A ratchet tube cutter drives its head through sliding pawls, and this is the pawl. Heights count from the head's mid-plane.

- It slides along z in a pocket that is 4.7 mm square at the head's face, z 12.5. Behind a 45 degree ledge, which starts at z 6.5 on the driving side, the pocket is 1.2 mm wider. The ledge must keep the pawl in.
- It drops into saw teeth with tips at z 13.6 and floors at z 16.2. Each gap is 5.8 mm wide at the tips and 0.9 at the floor, with one steep flank.
- An identical pawl faces it across the mid-plane, and both may be pushed back 2.5 mm at once. One coil spring, 2.6 mm outside and 20 mm long as fitted, pushes them apart.

The steep flank loads it with 108 N. It must not go in reversed. It runs in grease; 200,000 a year.

Seen along the head's radius, the pawl is one constant outline, so it can be pressed from steel powder, sintered and hardened. At 200,000 a year that beats milling. Only the spring seat is drilled.

The body is 4.5 mm square, so it can't twist in its pocket. It reaches z 16.1, which puts 2.5 mm into the teeth. The driving face is upright. The other side is a ramp, 2.9 mm high, that lifts the pawl out on the return swing. A 0.8 mm land at the tip avoids a feather edge in the press tool.

A 1.2 mm shoulder on the driving side, sloped like the ledge, stops the pawl and makes it fit one way round only. The foot is at z 3: with both pawls pushed back 2.5 mm, 1 mm remains between them.

The spring seat is 2.8 mm across and 7 mm deep, so the spring stands upright during assembly.

The model, in OpenSCAD:

```openscad
// Pawl.

$fn = 96;

PLAY = 0.2;
GROOVE_Z = 16.2;
PAWL_W = 4.5;
PAWL_STEP = 1.2;
PAWL_LAND = 0.8;
PAWL_RAMP = 2.9;
PAWL_FOOT_Z = 3;
PAWL_SHOULDER_Z = 5.5;
PAWL_TOP_Z = GROOVE_Z - PLAY / 2;
SPRING_HOLE = 2.8;
SPRING_SEAT_Z = 10;
drilled = true;

side = PAWL_W / 2;
fillet = 0.3;

// Rounds the inner corners, then the outer ones
module rounded(r) {
    offset(r = r) offset(delta = -r)
        offset(r = -r) offset(delta = r)
            children();
}

// The shoulder is on the driving side only, so the pawl goes in one way round
module profile() {
    polygon([
        [side, PAWL_FOOT_Z],
        [side, PAWL_TOP_Z - PAWL_RAMP],
        [PAWL_LAND - side, PAWL_TOP_Z],
        [-side, PAWL_TOP_Z],
        [-side, PAWL_SHOULDER_Z + PAWL_STEP],
        [-side - PAWL_STEP, PAWL_SHOULDER_Z],
        [-side - PAWL_STEP, PAWL_FOOT_Z],
    ]);
}

module pawl() {
    difference() {
        rotate([90, 0, 90])
            linear_extrude(height = PAWL_W, center = true)
                rounded(fillet) profile();
        if (drilled)
            cylinder(d = SPRING_HOLE, h = SPRING_SEAT_Z);
    }
}

pawl();
```
